A magnet rotor of about 10 kg runs at up to 4,500 rpm and has to be balanced after assembly. A disc at each end of its core gives metal to drill away: two a motor, 6,000 a year.
- Shaft seat: 50.08, press fit, pushed on endwise. The front disc rests on a collar.
- Length on the shaft: 8 for each disc.
- Core: 81 across. The magnets lie on it, from radius 40.5 to 44.5, and end flush with it. They should not be able to creep off endwise.
- The stator's bore is 92 and must stay clear.
- At least 80 g·mm must be removable at each end.
- The disc may not short the magnets' field at the core's ends.

Plain steel would lead the magnets' flux round their ends, so the disc is stainless 303, which is hardly magnetic and drills well. It is turned from hollow bar, since the shape is a simple ring.

The outside is 82. That is 0.5 more than the core all round, enough to stand in front of the magnets' inner edge and stop them endwise, and still 5 from the stator's bore.

From the bore to the rim there are 16 of solid metal, 8 thick. One hole 8 wide and 6 deep takes out 2.4 g; at a radius of 35 that is 84 g·mm, and there is room for more. The holes are drilled only where the balancing machine asks for them.

The bore is 50.0, which gives 0.08 of interference. A chamfer of 0.5 on one side leads it onto the shaft.

The model, in OpenSCAD:

```openscad
// Balancing disc.

$fn = 192;

ROTOR_SEAT_D = 50;
DISC_D = 82;
DISC_T = 8;
PRESS = 0.08;

CORE_SEAT = ROTOR_SEAT_D + PRESS;
DISC_BORE = CORE_SEAT - PRESS;

// A closed outline of (radius, z) to revolve about z.
rotate_extrude()
    polygon([
        [DISC_BORE / 2 + 0.5, 0],
        [DISC_D / 2, 0],
        [DISC_D / 2, DISC_T],
        [DISC_BORE / 2, DISC_T],
        [DISC_BORE / 2, 0.5]
    ]);
```
